- This part closes the back of an 85 mm ball head that nods on a neck, and lets a speaker be heard. Indoor use.
- Datum: ball centre; x along the tilt axis, y towards the face, z up.
- Front half, at y = 0: lip of radius 41, reaching 2.4 mm back, with two beads 0.5 proud and 7 wide at the top, x ±12. Spigots 4.4 mm wide, 1.2 long at (±19.5, −26), drilled for 2 mm screws.
- Tilt shaft and pivot, 5 mm, lie in forks open to the rear at x ±30.2 to ±32.6; they must not slip out.
- Neck: 10 mm wide, rear face 14 mm behind the axis. Its bracket's rear face is 15.5 behind and reaches 32 below the axis, but only 30.8 between its side plates, x ±4.6. The head must stop at 20° up, against 0.6 N·m.
- Speaker: 28 mm across, 5 deep, sounding rearwards, rim at y −37.
- 60,000 a year.

Three jobs meet on the inside, and each gets ribs along the draw. Ribs end 0.25 mm behind shaft and pivot and so close the open forks. A 9 mm wide rib, braced by a web, meets the bracket's lower edge 31 mm below the axis at 20.4° up, near enough to 20°. The edge presses square on the rib's end with a lever of 24 mm, so 0.6 N·m makes 25 N there. A stepped ring seats the speaker's rim, where it is glued.

The shell is ABS, injection moulded, 2 mm thick, from a polished tool because the ball is all visible surface. Fifty-one holes of 1.6 mm give the speaker about 100 mm² of opening, and their pins lie along the draw, so no slide is needed.

The rebate takes the front lip. Two shallow grooves catch its beads at the top and strip off the core, so two screws low down are enough. The screw heads sit in 4.4 mm wells, 2.8 mm from the seam. The neck slot, about 11 mm wide, runs back far enough for the full upward nod.

The model, in build123d:

```python
"""Rear head shell."""

import math
from functools import cache
from build123d import *

RIB = 1.2  # at a rib's free edge
DRAFT = 0.6  # ribs, bosses and cores
WELL_D, WELL_BOSS_D = 4.4, 7  # screw wells
SEAT = 2.8  # from the seam to a screw's head
SPIGOT = 1.2  # a screw boss enters the other half by this
BOSS_D, PILOT_D, CLEAR_D = 4.4, 1.6, 2.2  # for 2 mm tapping screws
PLAY = 0.1  # between mouldings that stand still
TILT_UP = 20
CAN_H = 19
SHAFT_D = 5
SHAFT_L = 10
FLATS_L = 6
RUN = 0.25  # from shaft and pivot to the ribs behind them
POST_W = 10
POST_Y = -5.5
POST_DEEP = 17
CHEEK_X = 4.6
CHEEK_T = 2.2
TILT_MOTOR_X = CHEEK_X + CHEEK_T + PLAY + CAN_H
FORK_X = TILT_MOTOR_X + SHAFT_L - FLATS_L + 0.3
FORK_T = 2.4
HEAD_R, HEAD_WALL = 42.5, 2
LIP_R = 41
LIP_L = 2.4
CATCH, CATCH_X, CATCH_W = 0.5, 12, 7
SLOT_W, SLOT_BACK, SLOT_FRONT = 11, 28.6, 20.7
HEAD_SCREWS = [(s * 19.5, -26) for s in (1, -1)]
GRILLE_D = 1.6
GRILLE = [(2.1, 3, 30), (4.8, 12, 0), (7.6, 12, 0), (9.3, 12, 14), (11.1, 12, 26)]  # radius, holes, first angle
SPEAKER_Y = -37
SPEAKER_D = 28
TILT_STOP_Z = -24  # underside of the rib that meets the neck's bracket when the head looks up
TILT_STOP_Y = (POST_Y - POST_DEEP / 2 - RIB - 0.3 + TILT_STOP_Z * math.sin(math.radians(TILT_UP))) / math.cos(math.radians(TILT_UP))


def slope(degrees):
    return math.tan(math.radians(degrees))


def contour(corners, inset=0):
    """A closed wire in XY through corners (x, y, radius), moved inward by inset."""
    face = Face(Wire.make_polygon([c[:2] for c in corners]))
    for x, y, radius in corners:
        if radius:
            face = face.fillet_2d(radius, [face.vertices().sort_by_distance((x, y, 0))[0]])
    wire = Face(face.outer_wire()).outer_wire()
    return wire.offset_2d(-inset) if inset else wire


def taper(d, start, end, draft=DRAFT):
    """A round boss or core pin, d across at start, that widens toward end by its draft."""
    way = Vector(end) - Vector(start)
    plane = Plane(start, z_dir=way)
    if not draft:
        return Solid.make_cylinder(d / 2, way.length, plane)
    return Solid.make_cone(d / 2, d / 2 + way.length * slope(draft), way.length, plane)


def blade(u, v, start, end, draft=DRAFT, radius=0):
    """A rib or core blade along one main axis, u by v at start (in the order x, y, z), that widens toward end by its draft."""
    way = Vector(end) - Vector(start)
    x_dir = (0, 1, 0) if abs(way.X) > 1e-6 else (1, 0, 0)
    sections = []
    for at, more in ((start, 0), (end, way.length * slope(draft))):
        corners = [(sx * (u / 2 + more), sy * (v / 2 + more), radius and radius + more) for sx, sy in ((1, 1), (-1, 1), (-1, -1), (1, -1))]
        sections.append(Plane(at, x_dir=x_dir, z_dir=way) * contour(corners))
    return Solid.make_loft(sections, True)


def turned(profile, plane):
    """A body of revolution from (radius, height) points, about the plane's z."""
    return plane * Solid.revolve(Face(Wire.make_polygon([(r, 0, h) for r, h in profile])), 360, Axis.Z)


def screw_boss(x, z, side, depth):
    """What stands round a screw that enters from behind: the well's wall in a rear half, the boss in a front half."""
    return taper(BOSS_D if side > 0 else WELL_BOSS_D, (x, 0, z), (x, side * depth, z))


def screw_bore(x, z, side, depth, free=0):
    """The pilot hole of a front half, to that depth, behind a counterbore as deep as free; the well, clearance hole and spigot seat of a rear half."""
    if side > 0:
        r, start = PILOT_D / 2 + 0.04, free or 0.4 - SPIGOT
        mouth = [(CLEAR_D / 2 + (free + SPIGOT) * slope(DRAFT), -SPIGOT)] if free else []
        return turned([(0, -SPIGOT), *mouth, (CLEAR_D / 2, start - 0.4), (r, start), (r - (depth - start) * slope(DRAFT), depth), (0, depth)], Plane((x, 0, z), z_dir=(0, 1, 0)))
    seat, well = BOSS_D / 2 + PLAY, WELL_D / 2 - 0.1
    return turned([(0, 0), (seat + 0.3, 0), (seat, 0.3), (seat, SPIGOT), (CLEAR_D / 2, SPIGOT), (CLEAR_D / 2, SEAT), (well, SEAT),
                   (well + depth * slope(DRAFT), depth), (0, depth)], Plane((x, 0, z), z_dir=(0, -1, 0)))


def ball(radius, side=0, centre=(0, 0, 0)):
    """A sphere about the lens axis, or its rear (side -1) or front (1) half."""
    return Solid.make_sphere(radius, Plane(centre, x_dir=(0, 0, -1), z_dir=(0, side or 1, 0)), 0 if side else -90, 90)


def neck_slot(side):
    z = -HEAD_R + 2
    return blade(SLOT_W - 0.2, 26, (0, SLOT_FRONT if side > 0 else -SLOT_BACK, z), (0, -side * 4, z), 0.5)


def catches(more=0):
    """The two beads on the lip at the top of the head."""
    r = LIP_R
    bead = turned([(r - 0.3, 1 - more), (r + more, 1 - more), (r + CATCH + more, 1.35), (r + more, LIP_L + more), (r - 0.3, LIP_L + more)], Plane((0, 0, 0), z_dir=(0, -1, 0)))
    return [bead & Solid.make_box(CATCH_W + 4 * more, 10, 20, Plane((s * CATCH_X - CATCH_W / 2 - 2 * more, -5, 30))) for s in (1, -1)]


@cache
def make_rear_head_shell():
    inner, far = HEAD_R - HEAD_WALL, -HEAD_R
    with BuildPart() as room:
        add(ball(inner, -1))
        add(taper(2 * LIP_R + 0.25, (0, 0, 0), (0, -LIP_L - 0.2, 0), -1))  # rebate for the lip
        ribs = [screw_boss(x, z, -1, HEAD_R) for x, z in HEAD_SCREWS]
        for s in (1, -1):  # these close the forks
            x = s * (FORK_X + FORK_T / 2)
            ribs.append(blade(RIB, 2 * SHAFT_D, (x, -SHAFT_D / 2 - RUN, 0), (x, far, 0), 0.5))
            ribs.append(blade(12, RIB, (x + s * 6, -SHAFT_D / 2 - 3, 0), (x + s * 6, far, 0), 0.5))
        ribs.append(blade(POST_W - 1, RIB, (0, TILT_STOP_Y, TILT_STOP_Z + RIB / 2), (0, far, TILT_STOP_Z + RIB / 2)))  # tilt stop
        ribs.append(blade(RIB, 4.4, (0, TILT_STOP_Y, TILT_STOP_Z + 3), (0, far, TILT_STOP_Z + 3)))  # and its web
        r = SPEAKER_D / 2 + PLAY
        ribs.append(turned([(r - 1.8, far), (r - 1.7, SPEAKER_Y), (r, SPEAKER_Y), (r, SPEAKER_Y + 2), (r + 0.3, SPEAKER_Y + 2.4), (r + RIB, SPEAKER_Y + 2.4), (r + RIB + 0.2, far)],
                           Plane((0, 0, 0), z_dir=(0, 1, 0))))
        add(ribs, mode=Mode.SUBTRACT)
    with BuildPart() as shell:
        add(ball(HEAD_R, -1))
        add(room.part, mode=Mode.SUBTRACT)
        add([neck_slot(-1), *catches(0.12)], mode=Mode.SUBTRACT)
        add([screw_bore(x, z, -1, HEAD_R) for x, z in HEAD_SCREWS], mode=Mode.SUBTRACT)
        with BuildSketch(Plane.XZ.offset(HEAD_R + 1)):
            for radius, count, first in GRILLE:
                with PolarLocations(radius, count, first):
                    Circle(GRILLE_D / 2)
        extrude(amount=-6, mode=Mode.SUBTRACT)
    return shell.part


result = make_rear_head_shell()
```
